Each of the two rods on a pneumatic slide is screwed to an end plate, yet must not force its own alignment on it. Your part goes through the plate, under the rod's screw.

Datum: the floor of a counterbore in the plate's front, 16 mm wide and 9 mm deep. From there an 11 mm hole runs through the remaining 8 mm, its mouth opened to 11.8 mm. Behind the plate a steel ring, clamped to the rod, bears on its rear face. The M6 screw has a head of 10 x 6 mm, which must not stand out in front.

The plate needs 0.25 mm of freedom each way across and must never be clamped, though thicknesses scatter by up to 0.11 mm. Play along the rod should stay small. When the rod pulls back, 265 N pass through; a stop at the forward end may briefly make it 700 N. Quantity: 2,400 a year.

The screw has to clamp something solid, and that must not be the plate. So the bush is a little longer than the plate is thick: 8.15 mm under its flange against 8.0. The 0.15 mm covers the 0.11 mm scatter and leaves the plate free to slide.

A shank of 10.5 mm in the 11 mm hole gives the 0.25 mm each way. The flange is 15 mm across, with 0.5 mm round it in the counterbore, so the shank always touches first. With its edge broken, the flange bears on about 53 mm² outside the opened mouth: 265 N makes 5 MPa, low for a sliding face, and 700 N makes 13 MPa.

At 2 mm thick, flange and screw head together take 8 of the 9 mm depth. The hole is 6.6 mm for the M6 screw. It is turned complete from stainless 303 bar and tumbled.

The part in FreeCAD (millimetres):

```python
"""Floating bush. Origin: the flange's outer face, on which the rod screw bears."""

import FreeCAD as App
import Part
from FreeCAD import Vector

CLEARANCE = {4: 4.5, 5: 5.5, 6: 6.6}  # ISO 273 medium
BREAK = 0.3  # broken edges and mouths
PLATE_T = 17
BUSH_SINK = 9
ROD_THREAD = 6
BUSH_D, BUSH_FLOAT, BUSH_FLANGE_D, BUSH_FLANGE_T = 10.5, 0.15, 15, 2
BUSH_L = PLATE_T - BUSH_SINK + BUSH_FLOAT  # the rod screw clamps bush and thrust ring, and leaves the plate just free to slide between them


def half_section(points):
    """A turned piece's section from (radius, z) corners."""
    corners = [Vector(x, 0, z) for x, z in points]
    return Part.Face(Part.makePolygon(corners + corners[:1]))


r, flange, length = BUSH_D / 2, BUSH_FLANGE_D / 2, BUSH_FLANGE_T + BUSH_L
bore = CLEARANCE[ROD_THREAD] / 2
bush = half_section([(bore, 0), (flange, 0), (flange, BUSH_FLANGE_T - BREAK), (flange - BREAK, BUSH_FLANGE_T), (r, BUSH_FLANGE_T),
                     (r, length - BREAK), (r - BREAK, length), (bore, length)]).revolve(Vector(0, 0, 0), Vector(0, 0, 1), 360)

result = bush
Part.show(result)
```
